A cabinet door of 1.5 mm sheet steel, about 2 kg, has no hinges. It stands on a level sill on two feet, is held upright by magnets, and is taken off by tilting its top outward by up to 25° about its lower outer edge. Each foot finds its place on a 6 mm pin that rises 6 mm from the sill, 19 mm behind the door's inner face; the two pins of a door are 440 mm apart. The foot must let go of the pin as the door tilts. It is used indoors and opened for service only. With two doors on each robot, 400 feet are needed a year.

The load is only about 10 N a foot, so the shape follows from the tilting. An angle of 2 mm steel DC01, 40 mm wide with two 30 mm legs, is laser-cut and bent once. One leg is spot-welded to the door, which leaves its outside clean; the other lies on the sill.

The pin enters a slot 7.5 mm wide and 10 mm long, centred 19 mm from the door. Along the door the pin has 0.75 mm of play each way, enough for the spacing of two feet and still a good guide for the seams. Square to the door it has 2 mm each way, because the foot swings in an arc as the door tilts.

At 25° the slot's middle has risen 20.5 x sin 25° = 8.7 mm, clear of the 6 mm pin, and the door comes away.

CAD program (CadQuery, mm):

```python
"""Door foot. Stands on the sill, over a pin: it carries the door and finds its place.
Drawn upside down: the face z = 0 lies on the sill, and the face y = 0 against the door's inner face."""

import cadquery as cq

BRACKET_LEG = 30
BRACKET_T = 2
BRACKET_HOLE = 19


def bracket(width):
    t, leg = BRACKET_T, BRACKET_LEG
    return (
        cq.Workplane("YZ")
        .polyline([(0, -leg), (t, -leg), (t, -t), (leg, -t), (leg, 0), (0, 0)])
        .close()
        .extrude(width / 2, both=True)
        .edges(cq.selectors.NearestToPointSelector((0, t, -t)))
        .fillet(t)
        .edges(cq.selectors.NearestToPointSelector((0, 0, 0)))
        .fillet(2 * t)
    )


result = (
    bracket(40)
    .copyWorkplane(cq.Workplane("XY", origin=(0, BRACKET_HOLE, 0)))
    .slot2D(10, 7.5, 90)
    .cutBlind(-BRACKET_T)
)
```
